Near each lower corner of a robot's formed front cover, a small support ties the cover to a post on the deck. The datum is the post's top, 12 mm across with an M5 thread. The cover's inner face stands upright 44.2 mm outboard of the thread and may be 3 mm out either way; an M4 countersunk screw comes in through it, 16 mm above the datum. A hook on the neighbouring side cover slides in from behind and must grip the support's inner face: its 10 mm pad ends 11 mm behind the screw, and its tongue is 18 mm high, centred on the screw. Visitors may push the cover with 50 N. The robots need 40 of these a year.

Formed plastic varies, so the support must be set to the cover rather than the cover strained to it. I use an angle of 3 mm 5052-H32, laser-cut and bent once. Its foot is 55 mm long, with a 5.5 mm slot that lets it move 3 mm each way on the post before the screw is tightened.

The upright is 27 mm tall and has a hole for an M4 clinch nut 16 mm up, so the cover's screw needs no spanner behind it.

The hook sets the width. The pad lies 11 to 21 mm behind the screw, so the angle is 40 mm wide and all but the last 1 mm of the pad finds metal; at 24 mm only 1 mm of it would. A push of 50 N at 16 mm bends the fold with 800 N mm, or 13 MPa.

The model, in build123d:

```python
"""Shell lug, about its heel: Z = 0 is the post's top, X = 0 the cover's inner face, and the post's thread stands at X = 44.2."""

import math
from build123d import *

SIDES = (-1, 1)


def sin(degrees):
    return math.sin(math.radians(degrees))


def cos(degrees):
    return math.cos(math.radians(degrees))


def tan(degrees):
    return math.tan(math.radians(degrees))


def both(*points):
    """Each point on the right and on the left."""
    return [(x, side * y) for x, y in points for side in SIDES]


CLEAR = {3: 3.4, 4: 4.5, 5: 5.5, 6: 6.6, 8: 9}
CLINCH = {3: (4.2, 6.3, 1.5), 4: (5.4, 7.9, 2), 5: (6.4, 8.7, 2)}  # shank, body, height
SHELL_POSTS = both((42, 130))
LUG_Z = 244
SHELL_T = 4
BACK_X, BACK_LEAN, BACK_VEE = -336, 3, 8  # the back is two flat faces that meet in a ridge
SHELL_ROWS = (  # z, half width, half width of the back, x of the crease, width of its facet, x of the nose
    (222, 183, 159, 72, 14, 173),
    (280, 183, 154, 76, 14, 178),
    (337, 172, 145, 29, 13, 119),
    (394, 161, 136, -14, 12, 68),
    (451, 149, 127, -50, 10, 24),
    (508, 137, 119, -80, 8, -13),
    (565, 124, 111, -105, 6, -45),
    (622, 111, 102, -125, 5, -72),
    (678, 98, 91, -142, 4, -96),
    (735, 84, 79, -159, 4, -119),
    (792, 70, 66, -178, 4, -144),
    (849, 56, 52, -199, 4, -172),
    (905, 41, 37, -223, 4, -204),
    (962, 25, 21, -251, 4, -240),
    (1019, 9, 5, -281, 4, -272),  # the run of the faces beyond the top
)
SHELL_LOW = SHELL_ROWS[0][0]
SEAM_LAP = 40
SEAM_GAP = 0.6
SEAM_DRAFT = 1.5
SEAM_LEAD = 4
SEAM_STEP = SHELL_T + SEAM_GAP + (SEAM_LAP + SEAM_LEAD) * tan(SEAM_DRAFT)
FRONT_ROWS = tuple((z, half - SEAM_STEP, half - SEAM_STEP, crease + SEAM_LEAD, facet - SEAM_LEAD / 2, nose, SEAM_DRAFT) for z, half, _, crease, facet, nose in SHELL_ROWS)
ANGLE_T = 3
ANGLE_END = 11
ANGLE_PLAY = 3
LUG_W = 40
LUG_SCREW_Z = 260


def seat(point, way, x=None):
    """The place of a part whose +Z points along way."""
    return Location(Plane(point, x_dir=x, z_dir=way))


def beside(points, shift, radii, closed=False):
    """The edges of a path that runs shift to the left of a polyline whose corners are rounded by radii."""
    points, spots = [Vector(p) for p in points], []
    for k, point in enumerate(points):
        a, b = (point - points[k - 1]).normalized(), (points[(k + 1) % len(points)] - point).normalized()
        if not closed and k in (0, len(points) - 1):
            way = b if k == 0 else a
            spots.append([point + Vector(-way.Y, way.X) * shift])
            continue
        turn, inward = math.degrees(math.atan2(a.cross(b).Z, a.dot(b))), (b - a).normalized()
        hand = math.copysign(1, turn)
        radius = max(radii[k] - hand * shift, 1)
        centre = point + inward * ((hand * shift + radius) / cos(turn / 2))
        spots.append([centre + Vector(a.Y, -a.X) * hand * radius, centre - inward * radius, centre + Vector(b.Y, -b.X) * hand * radius])
    lines = [Edge.make_line(a[-1], b[0]) for a, b in zip(spots, spots[1:] + spots[:closed])]
    return lines + [Edge.make_three_point_arc(*spot) for spot in spots if len(spot) == 3], spots[0][0], spots[-1][-1]


def bent(points, t, radii=None):
    """The section of a bent sheet that lies to the right of a polyline; unless radii are given, the inside radius is one thickness."""
    turns = [(Vector(b) - Vector(a)).cross(Vector(c) - Vector(b)).Z for a, b, c in zip(points, points[1:], points[2:])]
    radii = radii or [0, *(t if turn > 0 else 2 * t for turn in turns), 0]
    (near, a, b), (far, c, d) = beside(points, 0, radii), beside(points, -t, radii)
    face = Face(Wire([*near, *far, Edge.make_line(a, c), Edge.make_line(b, d)]))
    return face if face.normal_at().Z > 0 else -face


def ridge_x(z):
    return BACK_X + (z - SHELL_LOW) * tan(BACK_LEAN)


def shell_corners(z, half, back, crease, facet, nose, draft=0):
    """The left half of a section: ridge, the two ends of the rear facet, the two ends of the front facet, nose."""
    corner = ridge_x(z) + back * tan(BACK_VEE)
    flank = corner + 1.35 * (half - back)
    points = ((ridge_x(z), 0), (corner, back), (flank, half + (crease - flank) * tan(draft)), (crease, half), (crease + 2 * facet, half - facet), (nose, 0))
    return [Vector(x, y, z) for x, y in points]


def shell_rings(rows, wall):
    """Each row's corners, moved in by wall, square to the sloping faces."""
    rings, out = [shell_corners(*row) for row in rows], []
    for k, corners in enumerate(rings):
        rises = [b - a for a, b in zip(rings[max(k - 1, 0)], rings[min(k + 1, len(rings) - 1)])]
        chord = corners[5] - corners[4]
        ways = [b - a for a, b in zip(corners, corners[1:5])] + [chord.rotate(Axis.Z, math.degrees(math.atan2(chord.X, -chord.Y))), Vector(0, -1)]
        inward = [Vector(way.Y, -way.X).normalized() for way in ways]
        moved = []
        for i, (corner, rise) in enumerate(zip(corners, rises)):
            m, n = inward[i - 1], inward[i]
            p, q = (wall * math.hypot(1, normal.dot(rise) / rise.Z) for normal in (m, n))
            moved.append(corner + (Vector(q / n.X, 0) if i in (0, 5) else Vector(p * n.Y - q * m.Y, m.X * q - n.X * p) / m.cross(n).Z))
        out.append(moved)
    return out


def between(low, high, z):
    return [p + (q - p) * ((z - p.Z) / (q.Z - p.Z)) for p, q in zip(low, high)]


LAP_CREASE = between(*shell_rings(FRONT_ROWS[:2], 0), LUG_SCREW_Z)[3]
LAP_Y = LAP_CREASE.Y + (LAP_CREASE.X - SHELL_POSTS[0][0]) * tan(SEAM_DRAFT)
LUG_SLOT = (LAP_Y - SHELL_POSTS[1][1]) * cos(SEAM_DRAFT) - SHELL_T
slot_at = LUG_SLOT
nut_at = LUG_SCREW_Z - LUG_Z
angle = 90
width = LUG_W

up = Vector(cos(angle), 0, sin(angle))
tip = up * (nut_at + ANGLE_END)
with BuildPart(mode=Mode.PRIVATE) as bracket:
    with BuildSketch(Plane.XZ):
        add(bent([(slot_at + ANGLE_END, 0), (0, 0), (tip.X, tip.Z)], ANGLE_T))
    extrude(amount=width / 2, both=True)
    with BuildSketch():
        with Locations((slot_at, 0)):
            SlotCenterToCenter(2 * ANGLE_PLAY, CLEAR[5])
    extrude(amount=ANGLE_T, mode=Mode.SUBTRACT)
    with Locations(seat(up * nut_at, (-up.Z, 0, up.X))):
        Hole(CLINCH[4][0] / 2, ANGLE_T)

result = bracket.part
```
